Job: the forearm of a robot, from roll reducer to wrist, with both wrist motors inside. x runs along the roll axis from the elbow's pivot axis, y left, z up.

- Roll output: face x = 269, diameter 86, twelve M5 on 57, 4 mm dowel at radius 37. The elbow ends at x = 266.
- Bend axis x = 690, wrist 91 wide. Left: reducer body 68, flange 88 seated at y = 57, eight M4 on 78. Right: bearing 78 × 10, y = -50 to -60.
- Motors lie across: 60 square at x = 555.3 from the left, 40 square at x = 492 from the right. Plates on y = ±61, four M4 each at ±14, ±41.
- Side covers: M4 at x = 452, z = ±46 and x = 625, z = ±42.
- Valve shelf: z = 60, two M5 at x = 508 and 552, y = -30.
- Air fittings M10 × 1 on top, signal socket M16 × 1.5 below.
- Harness tube: collar 46 × 3 on the roll output's face, x = 269 to 272.
- Zero pins: roll 6 mm at y = 0, z = -83, in line with a hole in the elbow; bend 4 mm at x = 735, z = 0, on the right.
- Tool board, left: four M3 at x = 478 and 506, z = ±41.
- Hatch, left: six M4 at x = 300, 364 and 428, z = ±37. Plate on the fork's floor: two M4 at z = ±44. Transport bracket, right: M6 at x = 277, z = -6.

Loads: 400 N at x = 787, 118 N m roll. 1,000 a year.

A hollow link with a fork at its end suits sand casting. One core forms both the room and the fork, and A356 keeps the weight off the elbow.

The section is a box, about 130 mm high at the root and narrowing to a radius of 54 round the bend axis. Its flanks are milled to ±61, which gives flat seats for motor plates and covers and leaves 8 mm of wall. Top and bottom are 7 mm.

The root wall is 16 mm thick under the M5 heads. They are out of reach from outside, so the fork's floor has a 70 mm hole, wider than their 57 mm circle, and a long driver goes in through it while the wrist, both motors and the plate on the fork's floor are out, since the motors lie across its path and the plate closes the hole. A window on the left shows the screws and the harness.

Windows of 120 × 66 in both flanks let the 60 mm motor pass. The cheeks stand 96 apart, 2.5 mm clear of the wrist on each side, and both bend-axis bores are finished in one set-up.

CAD program (build123d, mm):

```python
"""Forearm. J3 is the elbow's pivot axis, J4 the roll axis, J5 the bend axis and J6 the tool flange's axis."""

from dataclasses import dataclass
from functools import cache
from math import acos, atan2, cos, hypot, pi, radians, sin
from build123d import *

ELBOW_OFFSET = 65  # J3 to the line of J4
FOREARM = 690  # J3 to the wrist centre, along J4
FRONT, REAR, FAR, NEAR, UP, DOWN = (1, 0, 0), (-1, 0, 0), (0, 1, 0), (0, -1, 0), (0, 0, 1), (0, 0, -1)
STANDING = (Align.CENTER, Align.CENTER, Align.MIN)
DRAFT = 1.2  # sand castings, from the parting at y = 0
STOCK = 2.5  # on cast faces that are machined; the flanks have 2
PRINT = 35  # length of a core print
EDGE = 8  # radius on the long edges of the links
GRIP_FIT = 0.02  # the seat of a small bearing or of a pin is this much under it
WARM_GRIP = 0.0004  # of its diameter, a large outer ring is tight in aluminium, which holds it to 40 K above the room; C4 play allows for it
PITCH = {3: 0.5, 4: 0.7, 5: 0.8, 6: 1, 8: 1.25, 10: 1.5}
CLEARANCE = {3: 3.4, 4: 4.5, 5: 5.5, 6: 6.6, 8: 9, 10: 11}
ORIGIN_PIN = 6  # passed through two links, it sets the zero of their axis


def facing(at, way, turn=0):
    """A place whose z points along way; its x is the link's x, or its y where way runs along x."""
    return Plane(at, x_dir=FAR if abs(way[0]) > 0.5 else FRONT, z_dir=way).location * Rot(0, 0, turn)


def spots(place, points):
    return tuple(tuple(round(v, 3) for v in (place * Pos(u, w)).position) for u, w in points)


def polar(r, angle):
    return r * cos(radians(angle)), r * sin(radians(angle))


def ring(pcd, count, start=0):
    return [polar(pcd / 2, start + 360 * k / count) for k in range(count)]


def grid(us, vs):
    return [(u, v) for u in us for v in vs]


def oblong(u0, u1, v0, v1, r):
    return ((u1 - r, v0 + r, r), (u1 - r, v1 - r, r), (u0 + r, v1 - r, r), (u0 + r, v0 + r, r))


def contour(circles, grow=0):
    """The arcs (start, middle, end, radius) of the line that runs anticlockwise round circles (u, v, r); r < 0 is a hollow."""
    normals = []
    for (u0, v0, r0), (u1, v1, r1) in zip(circles, circles[1:] + circles[:1]):
        normals.append(atan2(v1 - v0, u1 - u0) - acos((r0 - r1) / hypot(u1 - u0, v1 - v0)))
    arcs = []
    for k, (u, v, r) in enumerate(circles):
        first = normals[k - 1]
        sweep = (normals[k] - first) % (2 * pi) - (2 * pi if r < 0 else 0)
        if r >= 0 and r + grow <= 0:  # a sharp corner
            reach = (r + grow) / cos(sweep / 2)
            tip = (u + reach * cos(first + sweep / 2), v + reach * sin(first + sweep / 2))
            arcs.append((tip, tip, tip, 0))
        else:
            arcs.append((*[(u + (r + grow) * cos(first + sweep * f), v + (r + grow) * sin(first + sweep * f)) for f in (0, 0.5, 1)], r + grow))
    return arcs


def outline(circles, grow=0):
    with BuildSketch() as sketch:
        with BuildLine():
            if len(circles) == 1:
                CenterArc(circles[0][:2], circles[0][2] + grow, 0, 360)
            else:
                arcs = contour(circles, grow)
                for (start, middle, end, r), following in zip(arcs, arcs[1:] + arcs[:1]):
                    if r:
                        ThreePointArc(start, middle, end)
                    Line(end, following[0])
        make_face()
    return sketch.sketch


def drawn(circles, half, edge=0, grow=0, draft=DRAFT):
    """A side view (x, z) drawn both ways from the parting, with draft and rounded edges."""
    with BuildPart() as body:
        extrude(Plane.XZ * outline(circles, grow), amount=half, both=True, taper=draft)
        if edge:
            sides = body.faces().sort_by(Axis.Y)
            fillet(sides[0].edges() + sides[-1].edges(), edge)
    return body.part


def side_wall(circles, y0, y1, grow=0, draft=DRAFT):
    """A side view (x, z) drawn from y0 to y1, narrowing that way."""
    with BuildPart() as body:
        extrude(Plane.XZ * outline(circles, grow), amount=abs(y1 - y0), taper=draft)
    return Pos(0, y0, 0) * (body.part if y1 < y0 else body.part.mirror(Plane.XZ))


def rod(at, way, d, length, end_d=None, mode=Mode.ADD):
    """Adds a cylinder or cone that stands on at, to the part being built."""
    with Locations(facing(at, way)):
        if end_d is None:
            Cylinder(d / 2, length, align=STANDING, mode=mode)
        else:
            Cone(d / 2, end_d / 2, length, align=STANDING, mode=mode)


@dataclass(frozen=True)
class Holes:
    """Like holes: their mouths, the way out of the face, and a counterbore (diameter, height) above the mouth."""
    at: tuple
    way: tuple
    d: float
    depth: float
    pitch: float = 0
    through: bool = True
    sink: tuple = ()
    reamed: bool = False

    @property
    def drilled(self):
        return self.depth + (0 if self.through else 2 * self.pitch + 1.5 * self.reamed)

    @property
    def drill(self):
        return round(round(self.d) - 0.2 if self.reamed else self.d - self.pitch, 2)

    def places(self, lift=0):
        return [facing(p, self.way) * Pos(0, 0, lift) for p in self.at]

    def tools(self):
        steps = [(self.d, self.depth + 0.5 * self.through, 0.5)]
        if self.drilled > self.depth:
            steps.append((self.drill, self.drilled, 0))
        if self.sink:
            steps.append((self.sink[0], 0, self.sink[1]))
        return [Solid.make_cylinder(d / 2, below + above).moved(p) for d, below, above in steps for p in self.places(-below)]

    def threads(self):
        return [{"male": False, "d": self.d, "pitch": self.pitch, "from": list(a.position), "to": list(b.position)} for a, b in zip(self.places(), self.places(-self.depth))]


def tapped(at, way, points, m, depth, through=False, sink=(), pitch=0):
    return Holes(spots(facing(at, way), points), way, m, depth, pitch or PITCH[m], through, sink)


def passing(at, way, points, m, depth, sink=()):
    return Holes(spots(facing(at, way), points), way, CLEARANCE[m], depth, sink=sink)


def reamed(at, way, points, d, depth, through=False):
    return Holes(spots(facing(at, way), points), way, round(d, 2), depth, through=through, reamed=True)


@dataclass(frozen=True)
class Bore:
    """A round seat: depth below its mouth with a lead-in, and cleared for over above it. cored: what is open before."""
    at: tuple
    way: tuple
    d: float
    depth: float
    over: float = 0.5
    lead: float = 0
    cored: float = 0

    def tools(self):
        place, r = facing(self.at, self.way), self.d / 2
        tools = [Solid.make_cylinder(r, self.depth + self.over).moved(place * Pos(0, 0, -self.depth))]
        if self.lead:
            tools.append(Solid.make_cone(r - 0.2, r + self.lead, self.lead + 0.2).moved(place * Pos(0, 0, -self.lead - 0.2)))
        return tools


@dataclass(frozen=True)
class Flat:
    """A milled face within an outline, cleared for over above it."""
    at: tuple
    way: tuple
    circles: tuple
    over: float

    def tools(self):
        place = facing(self.at, self.way)
        return [Solid.extrude(outline(self.circles).face(), (0, 0, self.over)).moved(place)]


def machine(*features):
    """Cuts holes, bores and flats out of the part being built."""
    for feature in features:
        add(feature.tools(), mode=Mode.SUBTRACT)


@dataclass(frozen=True)
class Wave:
    """Closed wrist reducer with its roller bearing; the flange stands on z = 0 and the output looks up."""
    flange: tuple  # diameter, thickness
    pcd: float
    screws: int
    body: float
    back: float  # body below the flange
    front: float  # height of the output face
    output: float
    output_bolts: tuple
    output_screw: int
    shaft: float  # input
    shaft_length: float  # below the body
    key: float
    pin: tuple  # its place on the output
    dowel: tuple
    bore: float = 0
    spigot: tuple = ()  # on the output, in place of its recess

    @property
    def bolts(self):
        return ring(self.pcd, self.screws, 180 / self.screws)


J4_WAVE = Wave((115, 9), 105, 12, 96, 27.5, 21, 86, tuple(ring(57, 12)), 5, 42, 6, 0, polar(37, 15), (4, 12), 29)  # cycloidal, for the forearm's tilting moment
J5_WAVE = Wave((88, 6), 78, 8, 68, 0, 35, 56, tuple(ring(30, 8, 22.5)), 5, 11, 19, 4, (23, 0), (4, 12), spigot=(18, 5))
WAVE_SCREW = 4
J5_CENTRES = 134.7
J6_CENTRES = 198


def bearing_seat(bearing):
    return round(bearing[1] * (1 - WARM_GRIP), 2)


LINK_HALF = 63
ELBOW_FRONT = 266
SEAM = 1
LUG_HALF = 14
LUG_BOTTOM = -29
LUG_TO = 284
J4_ORIGIN = -18
J4_SEAT = 248
ROOT, ROOT_WALL = ELBOW_FRONT + SEAM, 285
FOREARM_SIDE = ((245, -53.5, 12), (FOREARM, 0, 54), (245, 53.5, 12))
FOREARM_WALL, FOREARM_ROOM_HALF, CROTCH, CROTCH_HOLE, WRIST_GAP = 7, 53, 598, 70, 48
SIDE_FACE, SIDE_WINDOW = 61, oblong(468, 588, -33, 33, 6)  # under the covers
SIDE_COVER_BOLTS = [(452, -46), (452, 46), (625, -42), (625, 42)]
J5_SEAT, J5_BEARING = 57, (60, 78, 10)
J5_MOTOR_AT, J6_MOTOR_AT = (FOREARM - J5_CENTRES, SIDE_FACE, 0), (FOREARM - J6_CENTRES, -SIDE_FACE, 0)
WRIST_PLATE_BOLTS = grid((-14, 14), (-41, 41))
J4_TUBE_COLLAR = (46, 3)
CROTCH_BOLTS = [(0, -44), (0, 44)]
SHELF_AT, SHELF_BOLTS = (530, 0, 60), grid((-22, 22), (-30,))
AIR_AT, AIR_PORTS, HAND_SOCKET_AT = (470, 0, 57), [(0, -14), (0, 14)], (545, 0, -55)
ROOT_WINDOW = oblong(304, 424, -30, 30, 6)
ROOT_HATCH_BOLTS = grid((300, 364, 428), (-37, 37))
J5_ORIGIN = 45
FOREARM_CUTS = {
    "hatch screws": tapped((0, SIDE_FACE, 0), FAR, ROOT_HATCH_BOLTS, 4, SIDE_FACE - FOREARM_ROOM_HALF, through=True),
    "J4 origin": reamed((ROOT, 0, J4_ORIGIN - ELBOW_OFFSET), REAR, [(0, 0)], ORIGIN_PIN, LUG_TO - ROOT, through=True),
    "J5 origin": reamed((FOREARM + J5_ORIGIN, -SIDE_FACE, 0), NEAR, [(0, 0)], 4, SIDE_FACE - WRIST_GAP, through=True),
    "root": Flat((ROOT, 0, -12), REAR, oblong(-95, 95, -110, 110, 25), 2 * STOCK),
    "output": Bore((ROOT, 0, 0), REAR, J4_WAVE.output, J4_SEAT + J4_WAVE.front - ROOT, lead=0.5, cored=32),
    "collar": Bore((J4_SEAT + J4_WAVE.front, 0, 0), REAR, J4_TUBE_COLLAR[0], J4_TUBE_COLLAR[1], cored=32),
    "cable way": Bore((J4_SEAT + J4_WAVE.front, 0, 0), REAR, 40, ROOT_WALL + STOCK + 1 - J4_SEAT - J4_WAVE.front, cored=35),
    "screw seat": Bore((ROOT_WALL, 0, 0), FRONT, 67, 0, STOCK + 1.5),
    "output screws": passing((J4_SEAT + J4_WAVE.front, 0, 0), REAR, J4_WAVE.output_bolts, J4_WAVE.output_screw, ROOT_WALL - J4_SEAT - J4_WAVE.front),
    "output dowel": reamed((J4_SEAT + J4_WAVE.front, 0, 0), REAR, [(J4_WAVE.pin[0], -J4_WAVE.pin[1])], J4_WAVE.dowel[0] - GRIP_FIT, J4_WAVE.dowel[1] / 2),
    "J5 seat": Bore((FOREARM, J5_SEAT, 0), FAR, J5_WAVE.flange[0] + 1, 0, 5, cored=J5_WAVE.body - 10),
    "J5 reducer": Bore((FOREARM, J5_SEAT, 0), FAR, J5_WAVE.body, J5_SEAT - WRIST_GAP + 1, lead=0.5, cored=J5_WAVE.body - 2 * STOCK),
    "J5 reducer screws": tapped((FOREARM, J5_SEAT, 0), FAR, J5_WAVE.bolts, WAVE_SCREW, J5_SEAT - WRIST_GAP, through=True),
    "J5 plate screws": tapped(J5_MOTOR_AT, FAR, WRIST_PLATE_BOLTS, 4, SIDE_FACE - FOREARM_ROOM_HALF, through=True),
    "board posts": tapped((J6_MOTOR_AT[0], SIDE_FACE, 0), FAR, WRIST_PLATE_BOLTS, 3, SIDE_FACE - FOREARM_ROOM_HALF, through=True),
    "J5 bearing": Bore((FOREARM, -SIDE_FACE, 0), NEAR, bearing_seat(J5_BEARING), SIDE_FACE - WRIST_GAP - 2, lead=0.5, cored=63),
    "J5 lip": Bore((FOREARM, -WRIST_GAP - 2, 0), NEAR, J5_BEARING[1] - 6, 3, cored=63),
    "J6 plate screws": tapped(J6_MOTOR_AT, NEAR, WRIST_PLATE_BOLTS, 4, SIDE_FACE - FOREARM_ROOM_HALF, through=True),
    "transport screw": tapped((277, -LINK_HALF, -6), NEAR, [(0, 0)], 6, 10),
    "shelf": Flat(SHELF_AT, UP, oblong(-45, 45, -65, 65, 10), STOCK + 1),
    "shelf screws": tapped(SHELF_AT, UP, SHELF_BOLTS, 5, 11, through=True),
    "air ports": tapped(AIR_AT, UP, AIR_PORTS, 10, 7, through=True, sink=(18, 5), pitch=1),
    "hand socket": tapped(HAND_SOCKET_AT, DOWN, [(0, 0)], 16, 7, through=True, sink=(22, 5), pitch=1.5),
    "crotch screws": tapped((CROTCH, 0, 0), FRONT, CROTCH_BOLTS, 4, 8, through=True),
}
for name, way, start in (("far", FAR, 290), ("near", NEAR, 440)):
    FOREARM_CUTS[f"{name} side"] = Flat((0, way[1] * SIDE_FACE, 0), way, oblong(start, 780, -90, 90, 25), STOCK)
    FOREARM_CUTS[f"{name} cover screws"] = tapped((0, way[1] * SIDE_FACE, 0), way, SIDE_COVER_BOLTS, 4, SIDE_FACE - WRIST_GAP, through=True)


@cache
def forearm_gap():
    """The room between the wrist cheeks, which the core forms."""
    with BuildPart() as gap:
        add(drawn(oblong(CROTCH - 5, FOREARM + 85, -85, 85, 0), WRIST_GAP))
        with BuildPart(mode=Mode.INTERSECT):
            extrude(Plane.XY.offset(-100) * outline(oblong(CROTCH, FOREARM + 100, -WRIST_GAP, WRIST_GAP, 4)), amount=200)
    return gap.part


@cache
def forearm_outside():
    with BuildPart() as body:
        add(drawn(FOREARM_SIDE, LINK_HALF, EDGE))
        add(drawn(oblong(240, LUG_TO, LUG_BOTTOM - ELBOW_OFFSET, -40, 12), LUG_HALF, 10))
        add(drawn(oblong(ROOT - 1.5 * STOCK, 800, -120, 100, 0), 80), mode=Mode.INTERSECT)
        add(drawn(oblong(SHELF_AT[0] - 34, SHELF_AT[0] + 34, 40, SHELF_AT[2] + STOCK, 3), 45, 2))  # pad for the valve shelf
        add(forearm_gap(), mode=Mode.SUBTRACT)
    return body.part


@cache
def forearm_core():
    with BuildPart() as core:
        add(drawn(FOREARM_SIDE, FOREARM_ROOM_HALF, 3, -FOREARM_WALL))
        add(drawn(oblong(ROOT_WALL - 1, CROTCH - 8, -100, 100, 0), 80, draft=0), mode=Mode.INTERSECT)
        rod((ROOT_WALL - 2, 0, 0), FRONT, 66.5, STOCK + 2, mode=Mode.SUBTRACT)
        rod((ROOT - PRINT, 0, 0), FRONT, 35, PRINT + 30)
        rod((CROTCH - 12, 0, 0), FRONT, CROTCH_HOLE, 14)
        add(side_wall(ROOT_WINDOW, 45, LINK_HALF + 20, 0.5))
        for side, way in ((1, FAR), (-1, NEAR)):
            add(side_wall(SIDE_WINDOW, side * 45, side * (LINK_HALF + 20), 0.5))
            rod((FOREARM, side * (WRIST_GAP - 1), 0), way, J5_WAVE.body - 2 * STOCK + 1, 35, J5_WAVE.body - 2 * STOCK - 1)
    return core.part


def steps(*sections, ends=0.5):
    """(diameter, from, to) one above the other, with a chamfer at both ends; ends < 0 for a bore. A gap between two is a cone, and (diameter, z) is its edge."""
    points = [(d, z) for d, *heights in sections for z in heights]
    (d0, z0), (d1, z1), c = points[0], points[-1], abs(ends)
    return [(d0 - 2 * ends, z0), (d0, z0 + c), *points[1:-1], (d1, z1 - c), (d1 - 2 * ends, z1)]


with BuildPart() as forearm:
    add(forearm_outside())
    add(forearm_core(), mode=Mode.SUBTRACT)
    machine(*FOREARM_CUTS.values())

result = forearm.part
```
